Every autosampler carries its serial number where the user can read it without moving the stack. The place is the front of the plastic base band, right of the central recess. The free flat there is about 95 mm wide and 14 mm high and faces 1° downward. The label must hold one line of text and a bar code, survive wiping with water, methanol and acetonitrile, and stay down for the instrument's life at room temperature. There is no load apart from fingernails and cloths. We need 2,000 a year, each with its own number.

A printed film is enough: the number changes on every piece, so moulding or engraving it into the band would only add work. I use self-adhesive PET, which stands up to alcohol and acetonitrile when wiped. Ordinary print on it does not: acetonitrile takes it off. So a clear PET overlaminate covers the text and the bar code; it is part of the 0.25 mm given below.

The label is 52 × 9 mm. That gives room for a line of text beside a bar code and leaves a margin of about 2 mm or more above and below on the 14 mm flat, so no edge hangs over a rounded corner. At 0.25 mm the film is stiff enough to lay down straight by hand.

Sharp corners are where a cloth starts to peel a label; these have a 1 mm radius. A simple rule die cuts the outline.

The model, in CadQuery:

```python
"""Serial label, drawn lying flat and centred on the origin: z = 0 is its glued face, and y points up the band.

LABEL_X and LABEL_Z give its place on the instrument, from the middle and from the underside of the feet; only the label's size is taken from them here.
"""

import cadquery as cq

LABEL_X = (97, 149)
LABEL_Z = (5, 14)
FILM = 0.25

result = (
    cq.Workplane("XY")
    .rect(LABEL_X[1] - LABEL_X[0], LABEL_Z[1] - LABEL_Z[0])
    .extrude(FILM)
    .edges("|Z")
    .fillet(1)
)
```
